- Fixed housing of a 42 mm joint motor: carries bearings, stator and circuit board. 3,000 a year.
- Datum: rear face, depths in mm, angles from +x.
- Bearings 5 × 11 × 4: front one at depth 17.5 to 21.5, fixed; rear one at 9 to 13, sliding on a wave washer 0.5 high as fitted.
- Stator core: bore 15 with a flat 7 from the axis at 270°, depth 11 to 21. End turns rise to depth 8.7.
- Rotor rim, 42 across, turns below depth 9.8.
- Cover: 28.44 spigot, 1 deep; M2 screws on a 32.5 circle at 90°, 210° and 330°, entering 3.5.
- Bracket: four M3 on a 36 circle from 45°, entering 4.
- Board underside at depth 3, parts to 5.9; M2 screws on a 33.2 circle at 0° and 180°. Sockets, 16 wide, face 270°.
- Winding plug, 9.2 × 1.5 in section, passes at (-2.5, 11.8).
- Loads: 0.45 N m, 13 N radial, 30 N axial; 9 W of heat.

Heat and two coaxial seats decide this part. One piece of 6061-T6, turned from bar, conducts the winding's 9 W without a joint, and both seats are cut in one chucking.

The front seat is 10.99 mm for a press fit; the rear is 11.02 mm so the ring can slide. A 4 mm web between them gives one shoulder to the front ring and one to the washer. The tube is 14.96 mm outside, with a flat that clocks the core and takes its torque. The wall is still 1.47 mm there.

A 1.8 mm floor at depth 6.2 clears the sockets by 0.3 mm and the end turns by 0.7 mm. The pocket above is milled round the screw lugs, leaving a rim of 1.5 mm beside the board and 2.5 mm under it. Three lugs are bored to 28.5 mm to centre the cover.

The window is 17.2 mm wide and open to the rear, so the board drops in with its sockets. An 11 × 3 mm slot passes the plug. All threads are blind, and the part is anodised black.

The model, in CadQuery:

```python
"""Base. Fixed housing with the bearing tube; z = 0 is the face under the cover."""

import math
import cadquery as cq

BODY_D = 42
HEAD_H = 1
CAP_H = 4
SLEEVE_H = 13.2
SEAM = 0.4  # running gap between sleeve and base
BASE_H = 9.4
EDGE = 0.1  # broken edge at a seam
LEAD_IN = 0.3
GLUE = 0.04  # play on the diameter of a bonded seat
M2 = 2
M2_PITCH = 0.4
M3 = 3
M3_PITCH = 0.5
MOUTH = 0.15  # chamfer at a hole's mouth
DRILL_POINT = 140
MOUNT_PCD, MOUNT_COUNT, MOUNT_ANGLE = 36, 4, 45  # rear face: 4 x M3
MOUNT_THREAD, MOUNT_DRILL = 5.5, 6.4
COVER_PCD = 32.5
COVER_COUNT = 3
COVER_ANGLE = 90
COVER_THREAD, COVER_DRILL = 4.3, 5
WINDOW_W, SILL_BEVEL = 17.2, 1.5
FLOOR_DEPTH, BOARD_DEPTH = 6.2, 3
FLOOR_T, RECESS_D = 1.8, 39  # the recess under the floor clears the end turns
POCKET_D, LEDGE_D, POCKET_CORNER = 39, 37, 1.6
MOUNT_LUG_R, COVER_LUG_R, BOARD_LUG_R = 3, 2.3, 2.3
PILOT_D = 28.5
BOARD_PCD, BOARD_THREAD, BOARD_DRILL = 33.2, 3.6, 4.2
BEARING_D = 11
BEARING_W = 4
OUTER_RING_BORE = 9.6
BEARING_SPAN = 8.5  # centre to centre
BEARING_PRESS, BEARING_SLIDE = 0.01, 0.02  # front seat M7 with retaining compound, rear seat G7 and greased
WAVE_GAP = 0.5
TUBE_D, TUBE_FLAT, TUBE_SHOULDER_D = 15, 7, 17  # the flat clocks the core and takes its torque
STACK_H = 10
LEAD_X = -2.5
LEAD_Y = 11.8
LEAD_SLOT_L = 11
LEAD_SLOT_W = 3
SPIGOT_H = 2
HUB_T = 5
BOSS_H = 0.5  # the rotor's boss bears on the front bearing's inner ring only
Z_CAP = HEAD_H
Z_SLEEVE = Z_CAP + CAP_H
Z_COVER = Z_SLEEVE + SLEEVE_H + SEAM + BASE_H
Z_CORE = Z_SLEEVE + SPIGOT_H
Z_FRONT_BEARING = Z_CAP + HUB_T + BOSS_H
R = BODY_D / 2
TUBE_DEPTH = Z_COVER - Z_FRONT_BEARING
CORE_DEPTH = Z_COVER - Z_CORE - STACK_H
FRONT_SEAT_D, REAR_SEAT_D = BEARING_D - BEARING_PRESS, BEARING_D + BEARING_SLIDE


def polar(radius, angle):
    return radius * math.cos(math.radians(angle)), radius * math.sin(math.radians(angle))


def hole_circle(pcd, count, angle=0):
    return [polar(pcd / 2, angle + 360 * k / count) for k in range(count)]


MOUNT_HOLES = hole_circle(MOUNT_PCD, MOUNT_COUNT, MOUNT_ANGLE)
COVER_HOLES = hole_circle(COVER_PCD, COVER_COUNT, COVER_ANGLE)
BOARD_HOLES = hole_circle(BOARD_PCD, 2)
TALL_LUGS = [(at, MOUNT_LUG_R) for at in MOUNT_HOLES] + [(at, COVER_LUG_R) for at in COVER_HOLES]
ALL_LUGS = TALL_LUGS + [(at, BOARD_LUG_R) for at in BOARD_HOLES]


def turned(points):
    """A turned solid; its outline is given as (radius, z)."""
    return cq.Workplane("XZ").polyline(points).close().revolve(360, (0, 0, 0), (0, 1, 0))


def tapped_holes(places, d, pitch, thread, drilled, z=0, angle=DRILL_POINT):
    """Blind tapped holes under z: chamfered mouth, thread, and the tap drill with its point."""
    core = (d - pitch) / 2
    point = core / math.tan(math.radians(angle / 2))
    hole = turned([(0, 0), (d / 2 + MOUTH, 0), (d / 2, -MOUTH), (d / 2, -thread), (core, -thread),
                   (core, -drilled), (0, -drilled - point)]).val()
    return cq.Workplane("XY", origin=(0, 0, z)).pushPoints(places).eachpoint(lambda loc: hole.moved(loc))


def left(way):
    """The direction a quarter turn to the left."""
    return cq.Vector(0, 0, 1).cross(way)


def crossing(a, reach_a, b, reach_b):
    """The point at those distances from a and b, left of the way from a to b."""
    way, span = (b - a).normalized(), (b - a).Length
    along = (span ** 2 + reach_a ** 2 - reach_b ** 2) / (2 * span)
    return a + way * along + left(way) * math.sqrt(reach_a ** 2 - along ** 2)


def pocket_outline(d, lugs, corner=POCKET_CORNER):
    """A round room whose wall bulges in round each screw lug, blended by the corner radius."""
    axis, wall = cq.Vector(0, 0, 0), d / 2 - corner
    lugs = sorted(((cq.Vector(*at, 0), r + corner) for at, r in lugs), key=lambda lug: math.atan2(lug[0].y, lug[0].x))
    stations = []  # where each blend begins and ends: its centre, and the way from there to the outline
    for (a, reach_a), (b, reach_b) in zip(lugs, lugs[1:] + lugs[:1]):
        leave, enter = crossing(axis, wall, a, reach_a), crossing(b, reach_b, axis, wall)
        if leave.cross(enter).z > 0:
            stations += [(leave, a - leave), (leave, leave), (enter, enter), (enter, b - enter)]
        else:
            between = crossing(a, reach_a, b, reach_b)
            stations += [(between, a - between), (between, b - between)]
    points = [centre + way.normalized() * corner for centre, way in stations]
    arcs = [cq.Edge.makeTangentArc(start, left(way), end)
            for start, end, (_, way) in zip(points, points[1:] + points[:1], stations)]
    return cq.Workplane("XY").add(cq.Wire.assembleEdges(arcs)).toPending()


tube, front, rear, web = (TUBE_D - GLUE) / 2, FRONT_SEAT_D / 2, REAR_SEAT_D / 2, OUTER_RING_BORE / 2
roof, pilot = -FLOOR_DEPTH - FLOOR_T, PILOT_D / 2
front_stop, rear_stop = BEARING_W - TUBE_DEPTH, BEARING_SPAN - WAVE_GAP - TUBE_DEPTH
base = turned([
    (pilot + LEAD_IN, 0), (R - EDGE, 0), (R, -EDGE), (R, EDGE - BASE_H), (R - EDGE, -BASE_H),
    (RECESS_D / 2, -BASE_H), (RECESS_D / 2, roof), (TUBE_SHOULDER_D / 2, roof), (TUBE_SHOULDER_D / 2, -CORE_DEPTH),
    (tube, -CORE_DEPTH), (tube, LEAD_IN - TUBE_DEPTH), (tube - LEAD_IN, -TUBE_DEPTH),
    (front + LEAD_IN, -TUBE_DEPTH), (front, LEAD_IN - TUBE_DEPTH), (front, front_stop), (web, front_stop),
    (web, rear_stop), (rear, rear_stop), (rear, -FLOOR_DEPTH - LEAD_IN), (rear + LEAD_IN, -FLOOR_DEPTH),
    (pilot, -FLOOR_DEPTH), (pilot, -LEAD_IN)])
base = base.cut(pocket_outline(POCKET_D, TALL_LUGS).extrude(-BOARD_DEPTH))
base = base.cut(pocket_outline(LEDGE_D, ALL_LUGS).extrude(-FLOOR_DEPTH))

# window, with a bevelled sill
window = (
    cq.Workplane("YZ")
    .polyline([(-PILOT_D / 2, 0), (-R - 1, 0), (-R - 1, -FLOOR_DEPTH - SILL_BEVEL - 1), (SILL_BEVEL - R, -FLOOR_DEPTH),
               (-PILOT_D / 2, -FLOOR_DEPTH)])
    .close()
    .extrude(WINDOW_W / 2, both=True)
)
base = base.cut(window)

flat = (
    cq.Workplane("XY")
    .box(TUBE_D, TUBE_D, TUBE_DEPTH, centered=(True, False, False))
    .translate((0, GLUE / 2 - TUBE_FLAT - TUBE_D, -CORE_DEPTH - TUBE_DEPTH))
)
base = base.cut(flat)

base = base.cut(tapped_holes(MOUNT_HOLES, M3, M3_PITCH, MOUNT_THREAD, MOUNT_DRILL))
base = base.cut(tapped_holes(COVER_HOLES, M2, M2_PITCH, COVER_THREAD, COVER_DRILL))
base = base.cut(tapped_holes(BOARD_HOLES, M2, M2_PITCH, BOARD_THREAD, BOARD_DRILL, z=-BOARD_DEPTH))

# way for the winding's plug
lead_slot = cq.Workplane("XY", origin=(LEAD_X, LEAD_Y, roof)).slot2D(LEAD_SLOT_L, LEAD_SLOT_W).extrude(FLOOR_T)
around_slot = cq.selectors.BoxSelector(
    (LEAD_X - LEAD_SLOT_L / 2 - 0.1, LEAD_Y - LEAD_SLOT_W / 2 - 0.1, roof - 0.1),
    (LEAD_X + LEAD_SLOT_L / 2 + 0.1, LEAD_Y + LEAD_SLOT_W / 2 + 0.1, 0.1 - FLOOR_DEPTH),
    boundingbox=True,
)
base = base.cut(lead_slot).edges(around_slot).edges("not |Z").chamfer(LEAD_IN)

result = base
```
